Each flank of a fogging unit's polypropylene housing has a large opening that needs a permanent, splash-tight closure, fitted from inside. The wall is 3 mm thick; at its inner face the opening measures 278 × 304 mm with 23 mm corners, and its edges slope outward at 40° from the opening's axis. Wires pass 8.3 mm behind the inner face near the upper edge, and a tank lies 17 mm behind it at mid-height. Staff wipe the outside with disinfectant, pressing with some 10 N, so dirt must find no deep corners. With two per machine, 3,000 are made a year.

A permanent, tight joint without screws suggests welding, which needs the housing's own plastic, so the panel is moulded in polypropylene. A flat flange of 294 × 320 mm lies against the inner face and overlaps the opening by 8 mm all round for the weld.

A flat sheet would leave a sharp corner at the opening's edge. Here the middle is sunk 4 mm, with flanks at 52° that roughly carry on the opening's slope and a 5 mm radius at the bottom. Only a ledge of about 0.7 mm remains, which a cloth can clean. The step also stiffens the rim.

The wall is 2.5 mm, and about 2.7 mm in the flanks, so the panel reaches 6.5 mm inward, 1.8 mm short of the wires. Pressed with 10 N, its middle gives about 2 mm, and the tank is 10 mm further in. The sloping flanks let it leave the mould easily.

CAD program (CadQuery, mm):

```python
"""Side panel."""

import cadquery as cq

THIN = 2.5  # wall thickness
SIDE_SIZE = (276, 302)
SIDE_BLEND = 5


def oblong(width, height, radius):
    """A rectangle with round corners."""
    return cq.Sketch().rect(width, height).vertices().fillet(radius)


def side_dish(grown):
    """The hollow of a side panel, whose flange lies at z = 0."""
    return (
        cq.Workplane("XY", origin=(0, 0, -4 - grown))
        .placeSketch(oblong(SIDE_SIZE[0] - 10 + grown, SIDE_SIZE[1] - 10 + grown, 17 + grown / 2))
        .extrude(4 + 0.5 * grown + 0.2, taper=-52)
        .faces("<Z")
        .edges()
        .fillet(SIDE_BLEND + grown / 2)
    )


result = (
    cq.Workplane("XY")
    .placeSketch(oblong(SIDE_SIZE[0] + 18, SIDE_SIZE[1] + 18, 30))
    .extrude(-THIN)
    .union(side_dish(THIN))
    .cut(side_dish(0))
)
```
